- Passes a crank roller's push up into the lifting frame of a cart-carrying robot.
- Datum: the roller's mid-plane and the crankshaft's position along the vehicle.
- Above: a painted steel rail, 50 wide, to be joined for good. Its underside is 60 above the top of the wear plate.
- Below: a hardened wear plate, 104 × 26 × 10, exchangeable, held by two M5 countersunk screws from underneath, 42 to each side of the datum.
- The roller, 40 in diameter and 21 wide, rolls up to 30 to one side during a stroke.
- With the frame down, the crank's hub stands beside this part; its face is 17 inboard of the roller's mid-plane.
- Load: up to 2.4 kN, upwards.
- 480 a year.

The job is to fill 60 mm of height stiffly and cheaply, with a thread at the bottom. A piece of rectangular steel tube, 30 × 60 × 5 mm and set upright, does it with a saw cut and two holes.

At 30 mm wide its side is 15 from the roller's mid-plane, so it passes the crank's hub with 2 mm to spare. The length of 104 mm supports the wear plate from end to end, also when the roller stands 30 mm off the middle.

The load goes up through two walls 5 mm thick. Even if only 50 mm of their length helped, 2.4 kN would press them with 5 MPa. The wall is thick for another reason: the lower one takes the M5 threads, and 5 mm give six turns.

S235 welds readily to the rail and is powder-coated with it.

The model, in CadQuery:

```python
"""Lift shoe."""

import cadquery as cq

SIDES = (1, -1)
RAIL_T = 5
SHOE_L = 104
SHOE_W = 30
SHOE_H = 60
WEAR_SCREW = 42


def holes(d, places, reach=30):
    """Holes that run reach to both sides of their places."""
    return cq.Workplane("XY").pushPoints(places).circle(d / 2).extrude(reach, both=True)


def box_tube(width, height, wall, length):
    """Rectangular tube along x, about its middle."""
    outer = cq.Workplane("XY").box(length, width, height).edges("|X").fillet(1.5 * wall)
    inner = (
        cq.Workplane("XY")
        .box(length, width - 2 * wall, height - 2 * wall)
        .edges("|X")
        .fillet(0.5 * wall)
    )
    return outer.cut(inner)


shoe = box_tube(SHOE_W, SHOE_H, RAIL_T, SHOE_L)
shoe = shoe.cut(holes(5, [(s * WEAR_SCREW, 0, -SHOE_H / 2) for s in SIDES], 7))

result = shoe
```
